In a 40 kHz power unit, a transformer and a choke each stand on the floor of an aluminium tray. Each has a pair of ferrite E cores, together 55 wide, 55 high and 21 thick, with square corners, and weighs less than half a kilo with its winding. Hold each one down.

The datum is the floor under the core's middle. The tray has M4 threads 39 to each side. The winding bulges out at front and back beyond the core's 21 mm, and must not be touched. On the choke, a stick-on cable mount, 13 square, needs a flat place on top.

Ferrite is brittle, so don't pinch it. The unit is dipped in varnish with your part on, which bonds the two. Bumps in transport count as 50 N upwards. Two per machine, 400 a year.

A hat-shaped strap goes over the core and down to the two threads. I cut it from 1.5 mm 5052 and fold it four times; this alloy bends without cracking, and being non-magnetic it picks up less heat from the stray field than steel would.

Inside, it is 57 high, 2 more than the core's nominal height, with a strip of soft polyester felt, 3 thick, between core and strap. An inside of 55 would leave nothing for tolerance: each ferrite half may be 0.3 over, a tall pair would then hold the feet 0.6 off the floor, and the screws would press the strap onto the core's upper edges. Cores of 54.4 to 55.6 leave the felt 2.6 to 1.4, and it soaks up varnish and bonds the two. From the dip until the varnish is hard, the strap must be screwed down over its core on a flat non-stick plate; otherwise the felt sets at its full 3, the feet stand up to 1.6 off the floor, and the screws pinch the core after all. It is 58 wide: as fired, a core may be about 2% over its width, or 1.1, and the 1.5 to spare on each side keeps the legs from pinching it.

At 21 wide it matches the core and stays off the winding. The top is flat for the cable mount. The feet run out to 46, with 4.5 holes at 39.

Of 50 N upwards each foot takes 25, at 9.25 from leg to screw. That is 231 N mm on a section of 21 x 1.5, or 29 MPa, far below yield.

CAD program (OpenSCAD, mm):

```openscad
// Core strap.

$fn = 96;

SKIN_T = 1.5;
CORE_W = 55;
CORE_H = 27.5;
CORE_T = 21;
FELT_GAP = 2;  // over a nominal core; felt 3 thick is squeezed into it, and takes up the cores' tolerance
STRAP_PITCH = 78;
CLEAR = 4.5;  // M4

half = CORE_W / 2 + SKIN_T;
end = STRAP_PITCH / 2 + 7;
top = 2 * CORE_H + FELT_GAP;
eps = 1;

// Section of bent sheet: one face follows the child's edge, the metal lies outside it, the inside radius is r.
module folded(t, r) {
    difference() {
        offset(r = t) rounded(r, r + t) children();
        rounded(r, r + t) children();
    }
}

// Rounds the outer corners to r_out and the inner ones to r_in.
module rounded(r_out, r_in) {
    offset(r = r_out) offset(delta = -r_out)
        offset(r = -r_in) offset(delta = r_in)
            children();
}

// The space under the strap, running on past the ends of its feet.
module underside() {
    polygon([
        [-end - 10, -20], [-end - 10, 0], [-half, 0], [-half, top],
        [half, top], [half, 0], [end + 10, 0], [end + 10, -20]
    ]);
}

difference() {
    rotate([90, 0, 0])
        linear_extrude(CORE_T, center = true)
            intersection() {
                folded(SKIN_T, SKIN_T) underside();
                translate([-end, -eps]) square([2 * end, top + SKIN_T + 2 * eps]);
            }
    for (x = [-STRAP_PITCH / 2, STRAP_PITCH / 2])
        translate([x, 0, -eps]) cylinder(d = CLEAR, h = SKIN_T + 2 * eps);
}
```
